Eight battery blocks stand on the steel floor of a rover's battery tray, in two double rows, and this partition keeps the rows apart. Take the tray's centre as datum: the rows' near faces lie 6 mm to each side of the centre line, and the blocks reach from 3 to 283 mm each way along it. Foam strips 260 mm long, 12 mm high and 5 mm thick go between the partition and the blocks, and should be squeezed by 1 to 2 mm. A cross partition, 5 mm thick and 18 mm high, stands on the same floor, crosses at the centre at right angles and must also stay in one piece. One row weighs 50 kg and may push sideways at 1 g, about 500 N. Three are needed a year.

The partition has to back the foam and take 500 N close to the floor. I cut it by laser from 5 mm mild steel, which can be welded to the tray. Its faces then stand 2.5 mm from the centre line, which leaves 3.5 mm for the 5 mm foam, a squeeze of 1.5 mm.

It is 560 mm long, so it backs nearly the whole length of the blocks, and 18 mm high, so the 12 mm foam fits on each face clear of the floor weld. The push acts about 12 mm up, and 500 x 12 = 6 Nm over that length bends a 5 mm plate by very little.

Both partitions stay whole by halving into each other. A slot 5.4 mm wide and 9.2 mm deep from the top lets the 5 mm cross piece drop in with 0.4 mm of play, and leaves 8.8 mm of steel under it. The two lower corners are cut off by 4 mm.

The part in CadQuery (millimetres):

```python
"""Long divider, drawn lying on its side: x runs along the tray's centre line, y is up and z is across. The origin is the tray's centre, on its floor."""

import cadquery as cq

BATTERY = (280, 97, 184)
DIVIDER_T = 5
DIVIDER_H = 18
length = 2 * BATTERY[0]
slot_z = DIVIDER_H

slot = cq.Workplane("XY").box(DIVIDER_T + 0.4, DIVIDER_H + 0.4, 2 * DIVIDER_T).translate((0, slot_z, 0))

strip = (
    cq.Workplane("XY")
    .box(length, DIVIDER_H, DIVIDER_T, centered=(True, False, True))
    .edges("|Z")
    .edges("<Y")
    .chamfer(4)
    .cut(slot)
)

result = strip
```
